Cables leave the top of a robot's turning column through a central hole. One part has to hold two bought clamps there: one grips the cables, the other starts their protective sleeve.

Datum: the column's axis and a machined pad on its roof; x forward, y left, z up, in mm.

- Pad: x −106 to −50, y −72 to −27, with corners of radius 11; M5 threads at (−89, −57) and (−67, −57). The roof around it is 3 higher.
- Cable clamp: its flat back lies in the plane y = −33; M5 threads at x = ±24, z = 15.
- Sleeve clamp: its back is in the same plane, centred on x = −52, z = 86. Two M5 threads 15 apart lie on a line that leans 50° from upright, toward −x.
- Both clamps sit on the axis side of that plane; their screws come from the other side.
- Someone may pull the sleeve with 200 N.
- Indoor shop air; 400 a year.

Both clamps share one plane, so a single upright sheet can carry them, with one bend for a foot. It is S235, 4 mm thick, laser-cut, bent and zinc plated.

The foot turns away from the column's axis. That leaves the clamp side clear and the foot's screws open to a key from above. It is 44 mm long, enough for two screws 22 mm apart.

A 200 N pull at the sleeve acts 86 mm above the pad: 17.2 N m. The foot is weakest at its two screw holes, which leave 33 mm of width: 33 × 4² / 6 = 88 mm³, or 195 MPa, under the steel's 235.

The upright is wide at the bottom, where the cable clamp needs 48 mm between screws, and narrows toward the sleeve clamp. Its lower edge runs 8 mm above the pad, so it clears the roof by 5 mm. All holes are 5.5 mm for M5.

CAD program (FreeCAD, mm):

```python
"""Lead bracket. x and y count from the column's axis; the pad lies at z = 392."""

import math
import FreeCAD as App
import Part
from FreeCAD import Vector

UP, FRONT, NEAR = Vector(0, 0, 1), Vector(1, 0, 0), Vector(0, -1, 0)
STOCK = 3  # on cast faces that are machined
CLEAR = {3: 3.4, 4: 4.5, 5: 5.5, 6: 6.6, 8: 9, 10: 11, 12: 13.5, 16: 18}


def outline(corners):
    """A flat polygon with round corners, from pairs of (point, radius)."""
    bends = []
    for i, (p, r) in enumerate(corners):
        if not r:
            bends.append((p, p, p))
            continue
        a = (corners[i - 1][0] - p).normalize()
        b = (corners[(i + 1) % len(corners)][0] - p).normalize()
        half = a.getAngle(b) / 2
        reach = r / math.tan(half)
        middle = p + (a + b).normalize() * (r / math.sin(half) - r)
        bends.append((p + a * reach, middle, p + b * reach))
    edges = []
    for i, (start, middle, end) in enumerate(bends):
        edges.append(Part.LineSegment(bends[i - 1][2], start).toShape())
        if corners[i][1]:
            edges.append(Part.Arc(start, middle, end).toShape())
    return Part.Face(Part.Wire(edges))


TURRET_TOP = 395
CABLE_SEAT = 391
CABLE_SEAL_T = 5
LEAD_CLAMP_L = 20
LEAD_CLAMP_RISE = 33
LEAD_CLAMP_SCREWS = 48
LEAD_CLAMP_Z = CABLE_SEAT + CABLE_SEAL_T + 1
LEAD_T, LEAD_SEAT, LEAD_FOOT, LEAD_SCREWS = 4, TURRET_TOP - STOCK, (-100, -56, -66), [(-89, -57), (-67, -57)]  # the bracket on the turret's roof
LEAD_UPRIGHT = [(32, 400, 2), (32, 416, 4), (-26, 432, 10), (-34, 496, 8), (-72, 496, 8), (LEAD_FOOT[0], 440, 10)]
SLEEVE_CLAMP, SLEEVE_LEAN = (-52, 478), 50  # where the sleeve begins
CLAMP_SCREWS = 15

LEAD_HOLES = [Vector(*p, LEAD_SEAT) for p in LEAD_SCREWS]
LEAD_BEND = LEAD_SEAT + 2 * LEAD_T  # where the upright begins
SLEEVE_WAY = App.Rotation(Vector(0, 1, 0), -SLEEVE_LEAN).multVec(UP)

(x0, x1, toe), t, face = LEAD_FOOT, LEAD_T, -LEAD_CLAMP_RISE


def lead_upright():
    """The upright leg, with the holes of both clamps."""
    holes = [(s * LEAD_CLAMP_SCREWS / 2, LEAD_CLAMP_Z + LEAD_CLAMP_L / 2) for s in (-1, 1)]
    holes += [(SLEEVE_CLAMP[0] + s * SLEEVE_WAY.x * CLAMP_SCREWS / 2, SLEEVE_CLAMP[1] + s * SLEEVE_WAY.z * CLAMP_SCREWS / 2) for s in (-1, 1)]
    corners = [(x0, LEAD_BEND, 0), *LEAD_UPRIGHT]
    leg = outline([(Vector(x, face, z), r) for x, z, r in corners]).extrude(NEAR * t)
    return leg.cut([Part.makeCylinder(CLEAR[5] / 2, t + 2, Vector(x, face + 1, z), NEAR) for x, z in holes])


foot = [(toe, LEAD_SEAT, 0), (face, LEAD_SEAT, 2 * t), (face, LEAD_BEND + 1, 0), (face - t, LEAD_BEND + 1, 0), (face - t, LEAD_SEAT + t, t), (toe, LEAD_SEAT + t, 0)]
foot = outline([(Vector(x0, y, z), r) for y, z, r in foot]).extrude(FRONT * (x1 - x0))
bracket = lead_upright().fuse(foot)
bracket = bracket.cut([Part.makeCylinder(CLEAR[5] / 2, t + 2, p - UP, UP) for p in LEAD_HOLES])

result = bracket.removeSplitter()
Part.show(result)
```
